Above a mower's engine the hood is open, so that hot air can leave. A row of upright fins guards the opening, and this is the middle one.

Datum: the middle of the front mounting strip's top face.
- Both strips are 24 mm wide and run across the machine. The rear one is 412 mm behind and 93 mm higher.
- The engine's crown rises to 59 mm above the datum, from 225 mm behind it rearward.
- The fin's top may stand at most 230 mm above the datum.
- Branches slide over the hood from the front, and someone may lean on one fin with 500 N.
- Air must pass freely on both sides.
- 600 a year.

A thin plate on edge blocks little air and is stiff against a load from above. The fin is 3 mm S235, laser-cut flat.

The top edge rises in one smooth curve, so branches that reach it ride up and over. Carried on to the front end of the foot, though, the curve would leave an upright edge of 31 mm below it, and lower branches would catch there. So this corner is cut off in a straight line at 60° to the strip, from the front end of the foot to the top edge 47 mm further back. The other ten fins have such an upright edge too, 22 to 30 mm high, and their designer is asked for the same cut. The underside is an arch that stays more than 30 mm above the engine's crown. Only two short feet, 20 mm in front and 16 mm at the rear, touch the strips, and there the fin is welded.

Between the feet, behind the cut, the plate is at least 41 mm deep. With 500 N in the middle of a 410 mm span the moment is 51 N m, and 51,000 / (3 x 41² / 6) gives about 61 MPa. The cut at the front leaves only 17 mm at the rear end of the front foot, but there the moment is just 250 N x 10 mm, and 2,500 / (3 x 17² / 6) gives about 17 MPa. Sideways it is weak and relies on the welds at its feet.

The part in CadQuery (millimetres):

```python
"""Fin 1, drawn in its own upright plane: x forward, y up, z across.
The origin is at ground level below the front end of the fin's foot; the brief's datum is at (-10, 466.4, 0)."""

from math import cos, hypot, radians, sin
import cadquery as cq

HINGE_Z = 433
KNUCKLE_R = 4
HOOD_SLOPE = 33
HOOD_CREASE = 62
HOOD_TUBE = (25, 2)
CROSS_TUBE_Z = 542.5
FIN_T, FIN_X, FIN_PITCH, CARRIER_STRIP = 3, (373, -55), (34, 48.6), (24, 3)
FIN_SHOULDER = 85
FRONT_RISE = 3 ** 0.5  # of the sloping front edge, per mm back: 60 degrees to the strip
FIN_TOPS = [(497, 566, 598, 617), (496, 564, 597, 616), (495, 561, 594, 613), (493, 556, 588, 609), (491, 546, 576, 602), (488, 526, 553, 588)]  # front, shoulder, middle, rear; from the middle fin outward
RIVET_NUTS = {4: (6, 9, 1, 5.5, 10), 6: (9, 13, 1.5, 7.5, 14)}  # hole, head and its height, start and end of the thread

LEDGE_Z = HINGE_Z + HOOD_CREASE * sin(radians(HOOD_SLOPE)) - KNUCKLE_R * cos(radians(HOOD_SLOPE))
CROSS_TOP = CROSS_TUBE_Z + HOOD_TUBE[0] / 2 + RIVET_NUTS[4][2]
k = 0

(front, shoulder, middle, rear), length = FIN_TOPS[k], hypot(FIN_X[0] - FIN_X[1], k * (FIN_PITCH[1] - FIN_PITCH[0]))
toe, heel = LEDGE_Z + CARRIER_STRIP[1], CROSS_TOP + CARRIER_STRIP[1]
brow = toe + FIN_SHOULDER * FRONT_RISE

back = cq.Edge.makeThreePointArc(
    cq.Vector(12 - length, rear, 0),
    cq.Vector(-length / 2, middle, 0),
    cq.Vector(-FIN_SHOULDER, shoulder, 0),
)
tail = cq.Edge.makeTangentArc(back.startPoint(), back.tangentAt(0) * -1, cq.Vector(-length, rear - 13, 0))

fin = (
    cq.Workplane("XY")
    .moveTo(-length, rear - 13)
    .threePointArc(tail.positionAt(0.5).toTuple(), (12 - length, rear))
    .threePointArc((-length / 2, middle), (-FIN_SHOULDER, shoulder))
    .tangentArcPoint((0, front), relative=False)
    .lineTo(0, toe)
    .lineTo(-20, toe)
    .threePointArc((-length / 2, max(middle - 42, 518)), (16 - length, heel))
    .lineTo(-length, heel)
    .close()
    .extrude(FIN_T / 2, both=True)
)

# an upright corner would catch branches
corner = (
    cq.Workplane("XY")
    .polyline([(0, toe), (0, brow), (-FIN_SHOULDER, brow)])
    .close()
    .extrude(FIN_T, both=True)
)

result = fin.cut(corner)
```
